- Keeps the fixed bearing of a servo motor from moving forward on its shaft.
- Datum: flange face; lengths run rearward.
- Shaft, solid steel: 24.95 across up to 14.5, then 25.01 up to a shoulder at 37.
- Bearing: 25 x 52 x 15, from 22 to that shoulder. Only its inner ring, 33.6 across, may be touched.
- It goes on from the front, through a 33 mm opening in the housing. The shaft seal fitted afterwards ends at 12.
- A push of 150 N on the shaft, into the motor, reaches the bearing through this part. It must hold without play.
- About 100 °C, in grease; 3,000 a year.

A snap ring would need a groove and would leave play, so this is a plain ring held by its press fit. The bore is reamed to 24.97. That clears the 24.95 land by 0.02 and grips the 25.01 journal by 0.04.

With an outside of 32, the fit presses at about 65 MPa. Over roughly 6 mm of effective length, at a friction of 0.12, it holds 0.12 × 65 × π × 25 × 6 = 3.7 kN, against 150 N. The hoop stress at the bore is about 270 MPa, which C45 bears and soft mild steel would not.

The 32 mm outside passes the 33 mm opening and bears on the inner ring alone. At 7 long the collar ends at 15, 3 mm short of the seal. It is turned from tube, with its edges broken 0.5 to lead it on.

CAD program (CadQuery, mm):

```python
"""Collar, built from its front end: z = 0 lies 15 behind the flange face, and z runs rearward."""

import cadquery as cq

LEAD_IN = 0.5
FRONT_BEARING = (25, 52, 15)
COLLAR_D, COLLAR_L = 32, 7
BEARING_FIT = 0.01
PRESS_FIT = 0.04


def ring(bore, outside, length, edge=0.3, z=0):
    """A ring whose four edges are broken."""
    a, b, top = bore / 2, outside / 2, z + length
    return (
        cq.Workplane("XZ")
        .polyline([(a + edge, z), (b - edge, z), (b, z + edge), (b, top - edge), (b - edge, top), (a + edge, top), (a, top - edge), (a, z + edge)])
        .close()
        .revolve(360, (0, 0, 0), (0, 1, 0))
    )


result = ring(FRONT_BEARING[0] + BEARING_FIT - PRESS_FIT, COLLAR_D, COLLAR_L, LEAD_IN)
```
